- Dry housing for battery, electronics and two track motors in a pool robot.
- Datum: pool floor, mid-machine; x forward.
- Lid: plane z 130, 17 screws, sealed by a 3 mm cord.
- Motor shafts: x 61.2, z 105, pointing to both sides; motor faces at y ±120.5, four M3 screws on a 31 mm circle.
- Each shaft passes a 16 × 5 mm bearing and two 18 × 5 mm lip seals, and must be located in a 23.6 mm hole in a side frame at y ±138 to 141.
- Feet at x 20 and 50, y ±98, z 17.8.
- Battery: 57 × 134 × 38 mm, with a clamp on posts at x 11 and 35, y ±79, z 42.
- Keep clear: a brush housing of 58.8 mm radius about x 126.7, z 53.3; the filter behind x −30.
- 0.3 bar outside, 0.5 bar inside at test. 60,000 a year.

A lithium battery asks for a flame-rated plastic, and the shaft seats for a stable one: PC-ABS V0, moulded in one piece so that only the lid, the shafts and the motor screws need seals.

The walls are 3 mm. Taken as a long strip clamped at both edges, a 100 mm high wall sees 0.5 × 0.03 × (100/3)² = 17 MPa at depth, 28 MPa at test. The front is scooped out round the brush housing.

The cord's groove is 2.35 mm deep and squeezes it by 22%. The sprue sits under the floor, clear of that groove.

Each shaft boss has a stepped bore: a reamed 15.95 mm bearing seat, then 18 mm for the seals, which stop on the step. Its outside fits the side frame's hole, so the frame and the shaft share one reference. The motor's own pilot has clearance, which leaves the bearing alone to centre the shaft.

CAD program (build123d, mm):

```python
"""Motor box."""

import math
from build123d import *

WALL = 2.8
DRAFT = 0.6                          # least draft, on ribs, bosses and bores
BOSS = 7.4
PILOT = 2.7
PILOT_DEPTH = 12
ROOT_R = 1.5                         # inside corners between walls
SIDES = (-1, 1)                      # right, left
AXLE_X, AXLE_Z = 97, 83
FRAME_Y = 138
FRAME_T = 3
MODULE = 1.5
RING_TEETH = 80
PINION_TEETH = 24
CENTRES = MODULE * (RING_TEETH - PINION_TEETH) / 2
PINION_ANGLE, BRUSH_ANGLE = 148.5, -45
MOTOR_X, MOTOR_Z = AXLE_X + CENTRES * math.cos(math.radians(PINION_ANGLE)), AXLE_Z + CENTRES * math.sin(math.radians(PINION_ANGLE))
BRUSH_X, BRUSH_Z = AXLE_X + CENTRES * math.cos(math.radians(BRUSH_ANGLE)), AXLE_Z + CENTRES * math.sin(math.radians(BRUSH_ANGLE))
TUNNEL_R = 56
FLOOR_Z = 12
FEET_Z = FLOOR_Z + 3 + WALL           # the motor unit stands here
BOX_FLOOR = 27
BOX_Z = 130
BOX_WALL = 3
BOX_PLAN = [(-15, 60), (18, 121.2), (83, 121.2)]
GASKET_AT = 3.7
FLANGE = 13.6
LID_SCREWS = [(-24.6, 0), (-24.6, 28.5), (-24.6, 57), (-6.5, 96), (24, 130.8), (88.6, 126.8), (92.6, 86), (92.6, 48), (92.6, 15)]   # closest in the middle of the long walls
BOX_FEET = [(20, 98), (50, 98)]
MOTOR_Y, MOTOR_PCD, MOTOR_HOLE = 120.5, 31, 12.6   # the hole clears the motor's pilot: the bearing alone centres it
BEARING_W = 5
SEAT_D = 15.95
SEAL_D = 18
SEAT_Y, SEAT_BOSS = MOTOR_Y + 4, SEAL_D + 2 * WALL
SEAL_Y = SEAT_Y + BEARING_W + 0.4    # the shoulder on which the seals stop
BATTERY_X = 20
BATTERY = (57, 134, 38)
CLAMP_SCREWS = [(11, 79), (35, 79)]
CLAMP_FOOT_Z = 42
UP = (0, 0, 1)
DOWN = (0, 0, -1)
FORE = (1, 0, 0)
CUT = Mode.SUBTRACT


def slope(angle):
    return math.tan(math.radians(angle))


def polar(r, angle):
    return r * math.cos(math.radians(angle)), r * math.sin(math.radians(angle))


def both(points):
    """The points (x, y, ...) on the right and on the left."""
    return [(p[0], s * p[1], *p[2:]) for p in points for s in SIDES]


def level(z, x=0, y=0, way=1):
    return Plane((x, y, z), x_dir=FORE, z_dir=(0, 0, way))


def flank(s, x, z, y):
    """A plane facing outward on side s, with its second axis up."""
    return Plane((x, s * y, z), x_dir=(-s, 0, 0), z_dir=(0, s, 0))


def pin(at, d, length, way=UP, draft=DRAFT):
    """A boss or a cored hole, d across at its start and narrowing by its draft."""
    plane = Plane(at, z_dir=way)
    return Solid.make_cone(d / 2, d / 2 - length * slope(draft), length, plane) if draft else Solid.make_cylinder(d / 2, length, plane)


def pilot(at, way, d=PILOT, depth=PILOT_DEPTH):
    """The cored hole for a tapping screw, d across half way down, with its lead-in."""
    return pin(at, d + depth * slope(DRAFT), depth, way).fuse(pin(at, d + 1.2, 0.6, way, 45))


def prism(plane, corners, depth, r=0, draft=0):
    """A polygon with corners of radius r, raised from the plane and narrowing by its draft."""
    area = sum(a[0] * b[1] - a[1] * b[0] for a, b in zip(corners, corners[1:] + corners[:1]))
    face = Face(Wire.make_polygon([plane.from_local_coords(c) for c in corners[::1 if area > 0 else -1]]))
    face = face.fillet_2d(r, face.vertices()) if r else face
    return Solid.extrude_taper(face, plane.z_dir * depth, draft) if draft else Solid.extrude(face, plane.z_dir * depth)


def pad(plane, w, h, depth, r=0, draft=DRAFT):
    """A rib, pad or pocket, w by h about the plane's origin."""
    return prism(plane, [(-w / 2, -h / 2), (w / 2, -h / 2), (w / 2, h / 2), (-w / 2, h / 2)], depth, r, draft)


def through(profile, half, y=0):
    """A side profile of (x, z) corners, run across the robot to both sides of y."""
    return prism(Plane.XZ.offset(-half - y), profile, 2 * half)


def floored(pocket, end=0, r=ROOT_R):
    """A pocket with the corners round its floor rounded: its lowest face (0), or its highest (-1)."""
    return pocket.fillet(r, pocket.edges().group_by(Axis.Z)[end])


def inside_corners(part):
    return part.edges().filter_by(lambda edge: edge.is_interior)


def tunnel(r):
    """The room of radius r round the brushes, open forward and downward."""
    at = lambda angle: (BRUSH_X + polar(r, angle)[0], BRUSH_Z + polar(r, angle)[1])
    with BuildSketch(Plane.XZ.offset(-160)) as side:
        with BuildLine():
            roof = ThreePointArc(at(179), at(135), at(90))
            Polyline(roof @ 1, (200, BRUSH_Z + r), (200, 0), (at(179)[0] - at(179)[1] * slope(1), 0), roof @ 0)
        make_face()
    return Solid.extrude(side.sketch.face(), (0, -320, 0))


def box_corners(offset):
    """The corners of the box's inside, with each wall moved out by offset."""
    corners = [Vector(x, y) for x, y in BOX_PLAN] + [Vector(x, -y) for x, y in reversed(BOX_PLAN)]
    normals = [Vector(a.Y - b.Y, b.X - a.X).normalized() for a, b in zip(corners, corners[1:] + corners[:1])]
    moved = [c + (m + n) * (offset / (1 + m.dot(n))) for c, m, n in zip(corners, normals[-1:] + normals[:-1], normals)]
    return [(c.X, c.Y) for c in moved]


def box_slab(offset, z, depth, draft=0.8):
    """The box's outline, offset and carried up from z, or down if depth is negative."""
    return prism(level(z, way=1 if depth > 0 else -1), box_corners(offset), abs(depth), 4 + offset, draft)


def lid_screws():
    return sorted(set(both(LID_SCREWS)))


def motor_screws():
    return [(MOTOR_X + x, MOTOR_Z + z) for x, z in (polar(MOTOR_PCD / 2, 45 + 90 * k) for k in range(4))]


floor, reach = BOX_FLOOR + BOX_WALL, FRAME_Y + FRAME_T - SEAT_Y
with BuildPart() as box:
    add([box_slab(BOX_WALL, BOX_Z, BOX_FLOOR - BOX_Z), box_slab(FLANGE, BOX_Z, -4.4)])
    fillet(inside_corners(box.part), ROOT_R)
    add([pad(flank(s, MOTOR_X, MOTOR_Z + 1, MOTOR_Y + 1), 39, 41, 3, draft=0) for s in SIDES])
    add(floored(box_slab(0, BOX_Z, floor - BOX_Z).cut(tunnel(TUNNEL_R + 7))), mode=CUT)
    add([pad(flank(s, x, MOTOR_Z - 3, MOTOR_Y), 6.4, 36, 1.5, draft=0) for s in SIDES for x, z in motor_screws() if z > MOTOR_Z])   # the gearmotors' seats
    add([pad(level(floor, -12.3, y), 6.6, 2, 30) for y in (-40, 40)] + [pad(level(floor, BATTERY_X + BATTERY[0] / 2 + 9.5, y), 18, 2, 18) for y in (-40, 40)])
    add([pad(level(floor, BATTERY_X + 4, s * (BATTERY[1] / 2 + 1.6)), 36, 2, 8) for s in SIDES])
    brace = [(-16.3, BOX_FLOOR + 24), (-19, BOX_FLOOR + 24), (-27, BOX_Z - 4), (-16.3, BOX_Z - 4)]
    add([(through(brace, 2, y) & pad(level(BOX_Z - 4, -22, y, -1), 20, 2.9, 80)).solid() for y in (-38, 0, 38)])
    add([pad(level(BOX_FLOOR, 26, y, -1), 80, 2, 6) for y in (-55, -18, 18, 55)] + [pad(level(BOX_FLOOR, 35, way=-1), 2, 236, 5), pin((35, 0, BOX_FLOOR), 5, BOX_FLOOR - FEET_Z, DOWN)])
    add(tunnel(TUNNEL_R + 4), mode=CUT)
    add(floored(box_slab(GASKET_AT + 1.9, BOX_Z, -2.35, 1).cut(box_slab(GASKET_AT - 1.9, BOX_Z - 2.35, 2.35, 1)), 0, 0.6), mode=CUT)
    add([pin((x, y, BOX_Z - 4), BOSS, 7.5, DOWN) for x, y in lid_screws()])
    add([pin((x, y, BOX_FLOOR), BOSS + 0.4, BOX_FLOOR - FEET_Z, DOWN) for x, y in both(BOX_FEET)] + [pin((x, y, floor), 6, 1.2, UP, 30) for x, y in both(BOX_FEET)])
    add([pin((x, y, floor), BOSS, CLAMP_FOOT_Z - floor) for x, y in both(CLAMP_SCREWS)])
    add([pilot((x, y, BOX_Z), DOWN, depth=10.3) for x, y in lid_screws()] + [pilot((x, y, CLAMP_FOOT_Z), DOWN) for x, y in both(CLAMP_SCREWS)], mode=CUT)
    add([pilot((x, y, FEET_Z), UP, depth=11.2) for x, y in both(BOX_FEET)], mode=CUT)
    for s in SIDES:
        add(pin((MOTOR_X, s * SEAT_Y, MOTOR_Z), SEAT_BOSS + 0.08, reach, (0, s, 0)))                # holds a bearing and two greased seals
        for d, y0, y1 in ((SEAT_D, SEAT_Y, SEAL_Y), (SEAL_D, SEAL_Y, SEAT_Y + reach)):             # the bearing passes clear of the seals' bore
            add([pin((MOTOR_X, s * y0, MOTOR_Z), d, y1 - y0, (0, s, 0), 0), pin((MOTOR_X, s * y1, MOTOR_Z), d + 0.8, 0.4, (0, -s, 0), 45)], mode=CUT)
        add(pin((MOTOR_X, s * SEAT_Y, MOTOR_Z), SEAT_D - 0.25, 1.2, (0, -s, 0), 59), mode=CUT)    # the drill's cone: only the outer ring seats
        add([pin((x, s * SEAT_Y, z), d, 4, (0, -s, 0), 0) for (x, z), d in [((MOTOR_X, MOTOR_Z), MOTOR_HOLE), *((spot, 3.3) for spot in motor_screws())]], mode=CUT)

result = box.part
```
